The shaft of our door closer comes out at both sides of the body, and the arm uses only one. This part hides the other end. An installer who changes the door's hand pulls it off and pushes it on at the opposite side, so it has to go on by hand and come off without damage, yet stay put when knocked.

Heights are from the flat side of the body, taken at the door's face; from there the side leans in by 0.7 degrees. A round boss, 27 mm across, rises to 3.5 mm. On it sits a steel rim 29.3 mm across, from 3.5 to 5.6 mm. Four notches for a socket, 3 mm wide and 2 mm deep, are cut right through the rim's edge, and may stand at any angle. The shaft's end is 11.4 mm across and reaches 11.4 mm high. The door's face lies 19.5 mm from the shaft's axis. It is seen every day at eye level or above, indoors. Quantity: 100,000 a year.

The steel rim overhangs its boss by just over 1 mm, enough for a snap fit with no extra fastener. Polypropylene suits it, because it flexes repeatedly without cracking, and it is injection-moulded.

Three beads inside the skirt, each a 24 degree arc, reach 0.3 mm under the rim. Short arcs let the skirt go slightly out of round as it snaps, where a full ring would have to stretch by 2%. Their lead-in is a gentle 20 degrees and the holding side is 45 degrees, so the cap goes on more easily than it comes off. Three pairs of thin ribs between the beads rest on top of the rim to stop it rocking. With single ribs, in about one position in four a rib stands over a notch, and the cap tips there by 0.14 mm before the opposite bead touches the rim, and farther when pressed. The ribs of a pair are 5 mm apart and a notch is only 3 mm wide, so one of the two always lands on the rim.

The outside is 32 mm across, which clears the door by 3.5 mm, and 13.5 mm high, with a 1 mm wall throughout. The mouth stands 0.5 mm off the body next to the door and 0.9 mm on the far side, where the body leans away, and the shaft's end has 1.1 mm of clearance. The skirt has 2 degrees of draft outside. A shallow dimple in the crown hides the gate.

The part in CadQuery (millimetres):

```python
"""Cap. Its mouth lies on z = 0; the pip in the dimple is the gate."""

import math
import cadquery as cq

BLOCK_W = 36
CORE_DRAFT = 2
BOSS_Y = 21.5
HOUSING_RIM_D = 29.3
HOUSING_RIM_T = 2.1
CAP_D, CAP_H, CAP_SKIRT, CAP_EDGE_R, CAP_GAP = 32, 13.5, 7.5, 2.5, 0.5
CAP_DOME_R, CAP_DISH_D, CAP_DISH, CAP_PIP_D = 25, 11, 0.5, 1.5
CAP_WALL, BEADS, BEAD_ARC, BEAD_BARB, BEAD_LEAD, BEAD_PLAY, CAP_RIB, CAP_RIB_PITCH = 1, 3, 24, 0.3, 20, 0.05, 0.7, 5
CAP_Y = BLOCK_W / 2 + CAP_GAP


def tan(degrees):
    return math.tan(math.radians(degrees))


def cap_section(inset):
    """Half the cap's outside, or of the room that lies one wall inside it."""
    r = CAP_D / 2 - inset
    edge, crest = (r - CAP_SKIRT * tan(CORE_DRAFT), CAP_SKIRT - inset / 2), (CAP_DISH_D / 2, CAP_H - inset)
    dimple = (CAP_PIP_D / 2, CAP_H - CAP_DISH - inset)
    outline = (
        cq.Workplane("XY")
        .moveTo(*crest)
        .lineTo(*dimple)
        .lineTo(0, dimple[1])
        .lineTo(0, 0)
        .lineTo(r, 0)
        .lineTo(*edge)
        .radiusArc(crest, inset - CAP_DOME_R)
        .wire()
    )
    return (
        cq.Sketch()
        .face(outline.val())
        .vertices(cq.selectors.NearestToPointSelector((*edge, 0)))
        .fillet(CAP_EDGE_R - inset)
    )


wall, rim = CAP_D / 2 - CAP_WALL, HOUSING_RIM_D / 2
catch, seat = BOSS_Y - CAP_Y - BEAD_PLAY, BOSS_Y - CAP_Y + HOUSING_RIM_T
crest = catch - BEAD_BARB

room = cq.Workplane("XZ").placeSketch(cap_section(CAP_WALL)).revolve(360, (0, 0, 0), (0, 1, 0))
pip = cq.Workplane("XY", origin=(0, 0, CAP_H - CAP_DISH)).circle(CAP_PIP_D / 2).extrude(CAP_DISH)
cap = (
    cq.Workplane("XZ")
    .placeSketch(cap_section(0))
    .revolve(360, (0, 0, 0), (0, 1, 0))
    .cut(room)
    .union(pip)
)

# a bead on the free skirt catches under the housing's rim: 30 N on, 75 N off
bead = (
    cq.Workplane("XZ")
    .polyline([
        (wall + 0.2, crest - 0.2 - (wall + 0.2 - rim + BEAD_BARB) / tan(BEAD_LEAD)),
        (wall + 0.2, catch + wall + 0.2 - rim),
        (rim - BEAD_BARB, crest),
        (rim - BEAD_BARB, crest - 0.2),
    ])
    .close()
    .revolve(BEAD_ARC, (0, 0, 0), (0, 1, 0))
)
# a pair of ribs between the beads rests on the rim: a notch can take only one of the two
rib = (
    cq.Workplane("XZ")
    .polyline([(wall, seat), (wall, CAP_SKIRT - 0.5), (rim - 1.6, CAP_SKIRT + 1), (rim - 1.5, seat)])
    .close()
    .extrude(CAP_RIB / 2, both=True)
)
for k in range(BEADS):
    cap = cap.union(bead.rotate((0, 0, 0), (0, 0, 1), 360 * k / BEADS))
    for side in (1, -1):
        one = rib.translate((0, side * CAP_RIB_PITCH / 2, 0))
        cap = cap.union(one.rotate((0, 0, 0), (0, 0, 1), 360 * (k + 0.5) / BEADS + BEAD_ARC / 2))

result = cap
```
